We need the piece that closes the top of a lift-assist arm's column and carries the post on which the whole arm turns. Take the column's axis and the post's seat as datum.

Below, the column is a 165 mm pipe with a 6 mm wall, sawn to suit your height. Six 8 mm gussets, at 30°, 90° and so on, reach 32 mm out from the pipe and are welded to your underside. Above, the post has a Ø236 flange 20 mm thick, a spigot of Ø99.96 x 8 mm, and eight M12 x 45 screws with 2.5 mm washers on a 200 mm circle, the first at 0°. A 10 mm air tube rises along the axis.

The arm tips the joint with 4.6 kN·m in any direction. It stands indoors in oily air. We build 40 a year.

The flange must spread a tipping moment from eight screws into a thin pipe. It is mild steel S235, which welds readily to the column, turned from a ring blank: Ø230 and 40 mm thick.

The most loaded screw pulls with about 11.5 kN (4.6 kN·m / (8 x 0.1 m / 2)). Screw length less flange and washer leaves 22.5 mm of thread, so the holes are tapped 26 mm deep. They stay blind because the gussets at 90° and 270° lie right under two of them, and a through hole would open into the weld.

The upper bore is Ø100 over 16 mm and centres the 8 mm spigot. Below it the bore widens to Ø140. That is still less than the pipe's 153 mm inside, so the pipe's whole end meets steel, and the air tube passes freely. The seat and the Ø100 bore are first turned with 1 mm left on, and finished after the column is welded: the spigot has only 0.04 mm of play, and heat would warp both. The threads are cut after the welding too, so heat cannot pull them off their circle.

CAD program (build123d, mm):

```python
"""Top flange. z = 0 is its underside; the post's seat is at z = 40."""

from math import radians, tan
from build123d import *

PITCH = {4: 0.7, 5: 0.8, 6: 1, 8: 1.25, 10: 1.5, 12: 1.75, 16: 2, 20: 1.5, 36: 2}
G18, G14, G12, G34 = 9.728, 13.157, 20.955, 26.441  # ISO 228 pipe threads
PITCH |= {G18: 0.907, G14: 1.337, G12: 1.814, G34: 1.814}
BREAK = 0.6  # lead-in chamfer on every turned edge
FOOT_BORE = 140
TOP_D, TOP_T, PILOT_D, PILOT_L = 230, 40, 100, 8
TOP_BOLTS, TOP_BOLT_R = 8, 100


def turned(outside, inside=(), start=0, edge=BREAK):
    """Half section of a turned piece from its steps (diameter, length) along z; edges that stand out are chamfered."""
    def flank(steps):
        z, points = start, []
        for d, length in steps:
            points += [Vector(d / 2, z), Vector(d / 2, z + length)]
            z += length
        return points
    corners = flank(outside) + flank(inside or [(0, sum(length for _, length in outside))])[::-1]
    points = []
    for before, corner, after in zip(corners[-1:] + corners[:-1], corners, corners[1:] + corners[:1]):
        back, on = before - corner, after - corner
        size = min(edge, 0.4 * back.length, 0.4 * on.length)
        if size and corner.X and on.cross(back).Z > 0:
            points += [corner + back.normalized() * size, corner + on.normalized() * size]
        else:
            points.append(corner)
    return Plane.XZ * Face(Wire.make_polygon(points))


class BlindHole(BasePartObject):
    """Steps (diameter, depth) from the mouth down; it ends in the drill's point."""

    def __init__(self, *steps):
        side = [(0, 0)]
        for d, depth in steps:
            side += [(d / 2, side[-1][1]), (d / 2, -depth)]
        side.append((0, -depth - d / 2 / tan(radians(59))))
        super().__init__(Solid.revolve(Plane.XZ * Face(Wire.make_polygon(side)), 360, Axis.Z), mode=Mode.SUBTRACT)


class TappedHole(BlindHole):
    """A blind thread, with its tap drill three pitches deeper."""

    def __init__(self, d, depth):
        super().__init__((d, depth), (round(d - PITCH[d], 1), depth + 3 * PITCH[d]))


with BuildPart() as part:
    revolve(turned([(TOP_D, TOP_T)], [(FOOT_BORE, TOP_T - 2 * PILOT_L), (PILOT_D, 2 * PILOT_L)]), Axis.Z)
    with Locations((0, 0, TOP_T)), PolarLocations(TOP_BOLT_R, TOP_BOLTS):
        TappedHole(12, 26)

result = part.part
```
